Design the middle of a three-part actuator housing, 10,000 a year, for damp, oily air. Datum: output axis x = y = 0, z from the actuator's base.

- Cover below z 3, top above z 24.3, 40 × 19.8 mm there, centred at x −10. Four 2 mm screws pass through on 35.6 × 15.4 mm.
- Motor, x −20: can 17.1 × 18 mm hanging from z 21.3; boss 4.4 × 1; M1.6 holes at y ±5; plain 1.4 mm hole at x −25.5; pinion 3.84 mm across, up to z 24.5.
- Potentiometer, x 0: 11 mm square, face at z 21.3, bush 4.2 × 4.
- Bearing 6 × 10 × 3, from z 26, inner ring fixed here, 70 N.
- Gear pins, 1.5 mm: x −11 from z 21.9; x −20.2 from z 26.9, inside a gear hollowed 6.8 mm wide up to z 28.9.
- Gear, 15.4 mm across, x −11, from z 23.
- Board 15.2 mm wide, top at z 3.
- Lead neck 5.7 × 3.1, soft, to be squeezed to 5.4 × 2.8, z 3.9, +x end.

Gear centres stay truest when they start from one piece, so a single floor carries the motor, the pins' lower ends, the bearing and the potentiometer. I mould it in PBT-GF30, which is stiff and takes up little water.

The floor is 1.4 mm thick, from z 21.3 to 22.7. The motor's boss centres in a 4.45 mm bore, two screws pull the can up, and a 1.2 mm peg lets it seat one way only. Above the pinion, a 6.2 mm hood closes the bore and carries the end pin inside the hollow gear. It is cut back where the neighbouring gear sweeps.

The bearing sits on a 5.98 mm spigot. At 70 N its foot sees 70 × 1.5 mm / 15.8 mm³ = 7 MPa.

Outside walls draft 0.5° from the upper seam. They are hollowed round the can, to 0.8 mm at the lower edge. Four ribs stop the board, and a tooth on each locates its edge. Lips 1 mm high lap the upper seam.

CAD program (CadQuery, mm):

```python
"""Middle case."""

import math
import cadquery as cq

DRAFT = 0.5
SLOPE = math.tan(math.radians(DRAFT))
BASED = (True, True, False)
CASE_L, CASE_W, CASE_R = 40, 19.8, 1.2
CASE_X = -10  # middle of the case
WALL = 0.9
LOW_SEAM = 3
HIGH_SEAM = 24.3
FOOT_L, FOOT_W = (size - 2 * SLOPE * (HIGH_SEAM - LOW_SEAM) for size in (CASE_L, CASE_W))
SCREW_PITCH = (35.6, 15.4)
POST_R = 2
POST_HOLE = 2.2
LIP_T, LIP_H, LIP_PLAY, LIP_LEAD = 0.85, 1, 0.05, 0.2  # these lips lap the upper seam; neither seam is watertight
LEAD_IN = 0.3  # at the mouths of seats and sockets
FLOOR_Z, FLOOR_T = 22.7, 1.4  # gear floor; the motor is screwed up against it
UNDER_FLOOR = FLOOR_Z - FLOOR_T
MOTOR_PLAY = 0.2  # all round the can, which only its boss centres
MOTOR_SCREW_HOLE, PEG_D, PEG_H = 1.8, 1.2, 0.9  # the peg lets the motor seat one way only
CRADLE_H, CRADLE_T, CRADLE_W = 9, 1, 12  # curved rib that guides the motor in
HOOD_R, HOOD_ROOM, HOOD_TOP, TIP_PLAY = 3.1, 25, 26, 0.23  # hood over the pinion, cut back for the first gear
PIN_BOSS_R, THRUST_H = 1.8, 0.3
COLLAR_R = 3.5  # shoulder of the lower bearing
POT_RIB = (8, 1, 2.5)
BOARD_RIB_X, BOARD_RIB_T, BOARD_LAP = (-8, 2), 0.9, 1.2  # the board lies against the ends of four ribs
GUIDE_H, GUIDE_PLAY = 0.8, 0.1  # a tooth on each rib locates the board's edge
STAGES = (
    (0.3, 10, 0.4, 50, -0.4),
    (0.3, 11, 0.4, 49, 0.3),
    (0.4, 10, 0.4, 35, 0.12),
    (0.5, 11, 0.3, 32, 0.24),
)
MIDDLE_PIN_X, END_PIN_X, MOTOR_X = -11, -20.2, -20  # the shifts of stages two to four widen them to these centres
PIN_SEAT = 1.49
MIDDLE_PIN_Z = 21.9
END_PIN_Z = 26.9
END_PIN_L = 8
HUB_GAP = 0.05
END_PLAY = 0.1
PIN_BOSS_Z = 33.7  # underside of the top case's bosses
SECOND_Z = 24.5
HAT_ROOM = 4.4
BEARING_BORE = 6
BEARING_H = 3
LOW_BEARING_Z = 26
JOURNAL_D = BEARING_BORE - 0.02
MOTOR_Z = UNDER_FLOOR
MOTOR_D = 17.1
MOTOR_BOSS_D = 4.4
MOTOR_SCREW_PITCH = 10
PEG_X = -5.5
POT_SIDE = 11
POT_BUSH_D = 4.2
BOARD_W = 15.2
LEAD_Z = 3.9
RELIEF_NECK = (5.4, 2.8)


def level(z, x=0):
    return cq.Workplane("XY", origin=(x, 0, z))


def cone(z, x, low_radius, high_radius, height):
    return cq.Workplane(obj=cq.Solid.makeCone(low_radius, high_radius, height, cq.Vector(x, 0, z)))


def tip_radius(module, teeth, shift):
    return module * (teeth / 2 + 1 + shift)


def bush_bore():
    """The bore through the gear floor that takes the potentiometer's bush."""
    bore = (
        level(UNDER_FLOOR)
        .circle(POT_BUSH_D / 2 + LIP_PLAY)
        .extrude(LOW_BEARING_Z + BEARING_H - UNDER_FLOOR, taper=DRAFT)
    )
    return bore.union(cone(UNDER_FLOOR, 0, POT_BUSH_D / 2 + LEAD_IN, POT_BUSH_D / 2, LEAD_IN))


def pinion_room():
    """The bore that centres the motor's boss and goes on into the hood."""
    bore = (
        level(MOTOR_Z, MOTOR_X)
        .circle(MOTOR_BOSS_D / 2 + LIP_PLAY / 2)
        .extrude(HOOD_ROOM - MOTOR_Z, taper=DRAFT)
    )
    return bore.union(cone(MOTOR_Z, MOTOR_X, MOTOR_BOSS_D / 2 + LEAD_IN, MOTOR_BOSS_D / 2, LEAD_IN))


def first_gear_room():
    """What the first gear sweeps on its way down its pin, with play."""
    radius = tip_radius(STAGES[0][0], *STAGES[0][3:]) + TIP_PLAY
    height = PIN_BOSS_Z - FLOOR_Z
    return cone(FLOOR_Z, MIDDLE_PIN_X, radius, radius + SLOPE * height, height)


case_h = HIGH_SEAM - LOW_SEAM
foot = cq.Sketch().rect(FOOT_L, FOOT_W).vertices().fillet(CASE_R - SLOPE * case_h)
seam = cq.Sketch().rect(CASE_L, CASE_W).vertices().fillet(CASE_R)
case = level(LOW_SEAM, CASE_X).placeSketch(foot, seam.moved(cq.Location(cq.Vector(0, 0, case_h)))).loft()

# motor room between four screw posts and the board's ribs
room_h = UNDER_FLOOR - LOW_SEAM
motor_room = (
    cq.Sketch()
    .rect(FOOT_L - 2 * WALL, FOOT_W - 2 * WALL)
    .rarray(*SCREW_PITCH, 2, 2)
    .circle(POST_R, mode="s")
    .reset()
    .push([(x - CASE_X, y) for x in BOARD_RIB_X for y in (-FOOT_W / 2, FOOT_W / 2)])
    .rect(BOARD_RIB_T, FOOT_W - BOARD_W + 2 * BOARD_LAP, mode="s")
    .reset()
)
case = case.cut(level(LOW_SEAM, CASE_X).placeSketch(motor_room).extrude(room_h, taper=DRAFT))
# hollows the long walls beside the can
can_r = MOTOR_D / 2 + MOTOR_PLAY
case = case.cut(cone(LOW_SEAM, MOTOR_X, can_r + SLOPE * room_h, can_r, room_h))

guide_in, guide_out = BOARD_W / 2 + GUIDE_PLAY, FOOT_W / 2 - WALL - LIP_PLAY
for rib_x in BOARD_RIB_X:
    tooth = (
        cq.Workplane("YZ", origin=(rib_x, 0, 0))
        .polyline([
            (guide_in, LOW_SEAM), (guide_in, LOW_SEAM - GUIDE_H + LEAD_IN), (guide_in + LEAD_IN, LOW_SEAM - GUIDE_H),
            (guide_out - LIP_LEAD, LOW_SEAM - GUIDE_H), (guide_out, LOW_SEAM - GUIDE_H + LIP_LEAD), (guide_out, LOW_SEAM),
        ])
        .close()
        .extrude(BOARD_RIB_T / 2, both=True)
    )
    case = case.union(tooth).union(tooth.mirror("XZ"))

# under the floor: the motor's peg and cradle, ribs beside the potentiometer
peg = level(UNDER_FLOOR - PEG_H, MOTOR_X + PEG_X).circle(PEG_D / 2).extrude(PEG_H).faces("<Z").chamfer(LIP_LEAD)
case = case.union(peg)
cradle_z = UNDER_FLOOR - CRADLE_H
cradle_draft = SLOPE * CRADLE_H
cradle_sides = (
    cq.Workplane("YZ", origin=(MOTOR_X, 0, 0))
    .polyline([
        (-CRADLE_W / 2, UNDER_FLOOR), (-CRADLE_W / 2 + cradle_draft, cradle_z),
        (CRADLE_W / 2 - cradle_draft, cradle_z), (CRADLE_W / 2, UNDER_FLOOR),
    ])
    .close()
    .extrude(MOTOR_D)
)
cradle = (
    cone(cradle_z, MOTOR_X, can_r + CRADLE_T - cradle_draft, can_r + CRADLE_T, CRADLE_H)
    .cut(cone(cradle_z, MOTOR_X, can_r + cradle_draft, can_r, CRADLE_H))
    .intersect(cradle_sides)
)
case = case.union(cradle)
case = case.union(
    level(UNDER_FLOOR - POT_RIB[2])
    .rarray(1, POT_SIDE + POT_RIB[1] + 2 * LIP_PLAY, 1, 2)
    .box(*POT_RIB, centered=BASED)
)

# over the floor: gear tray with its lips
lip_l, lip_w = (size - 2 * (WALL + LIP_PLAY) for size in (CASE_L, CASE_W))
tray = (
    cq.Sketch()
    .rect(lip_l - 2 * LIP_T, lip_w - 2 * LIP_T)
    .rarray(*SCREW_PITCH, 2, 2)
    .circle(POST_R, mode="s")
    .reset()
)
case = case.cut(level(FLOOR_Z, CASE_X).placeSketch(tray).extrude(HIGH_SEAM - FLOOR_Z))
side_lips = (
    level(HIGH_SEAM, CASE_X)
    .rarray(1, lip_w - LIP_T, 1, 2)
    .rect(SCREW_PITCH[0] - 2.3 * POST_R, LIP_T)
    .extrude(LIP_H)
    .edges(">Z and |X")
    .chamfer(LIP_LEAD)
)
end_lips = (
    level(HIGH_SEAM, CASE_X)
    .rarray(lip_l - LIP_T, 1, 2, 1)
    .rect(LIP_T, SCREW_PITCH[1] - 2.3 * POST_R)
    .extrude(LIP_H)
    .edges(">Z and |Y")
    .chamfer(LIP_LEAD)
)
case = case.union(side_lips).union(end_lips)

# hood over the pinion, which carries the end pin, and the shoulder of the lower bearing
hood = (
    level(FLOOR_Z, END_PIN_X)
    .circle(HOOD_R)
    .extrude(HOOD_TOP - FLOOR_Z)
    .union(level(HOOD_TOP, END_PIN_X).circle(PIN_BOSS_R).extrude(SECOND_Z + HAT_ROOM - HUB_GAP - HOOD_TOP))
    .union(level(FLOOR_Z).circle(COLLAR_R).extrude(LOW_BEARING_Z - FLOOR_Z, taper=DRAFT))
    .cut(first_gear_room())
)
case = case.union(hood)
# spigot for an MR106 bearing
spigot = level(LOW_BEARING_Z).circle(JOURNAL_D / 2).extrude(BEARING_H - END_PLAY).faces(">Z").chamfer(0.2)
case = case.union(spigot)
case = case.union(level(FLOOR_Z, MIDDLE_PIN_X).circle(PIN_BOSS_R).extrude(THRUST_H))

case = case.cut(bush_bore())
case = case.cut(pinion_room())
case = case.cut(
    level(UNDER_FLOOR, MOTOR_X).rarray(1, MOTOR_SCREW_PITCH, 1, 2).circle(MOTOR_SCREW_HOLE / 2).extrude(FLOOR_T)
)
for pin_x, pin_z in ((MIDDLE_PIN_X, MIDDLE_PIN_Z), (END_PIN_X, END_PIN_Z)):
    case = case.cut(level(pin_z, pin_x).circle(PIN_SEAT / 2).extrude(END_PIN_L))

hole_h = HIGH_SEAM / 2
hole_r = POST_HOLE / 2 + SLOPE * hole_h
post_hole = (
    cq.Workplane("XZ")
    .polyline([(0, -hole_h), (hole_r, -hole_h), (POST_HOLE / 2, 0), (hole_r, hole_h), (0, hole_h)])
    .close()
    .revolve(360, (0, 0, 0), (0, 1, 0))
)
for x in (-SCREW_PITCH[0] / 2, SCREW_PITCH[0] / 2):
    for y in (-SCREW_PITCH[1] / 2, SCREW_PITCH[1] / 2):
        case = case.cut(post_hole.translate((CASE_X + x, y, (LOW_SEAM + HIGH_SEAM) / 2)))

case = case.cut(level(LEAD_Z, CASE_X + FOOT_L / 2).box(4 * WALL, *RELIEF_NECK))

result = case
```
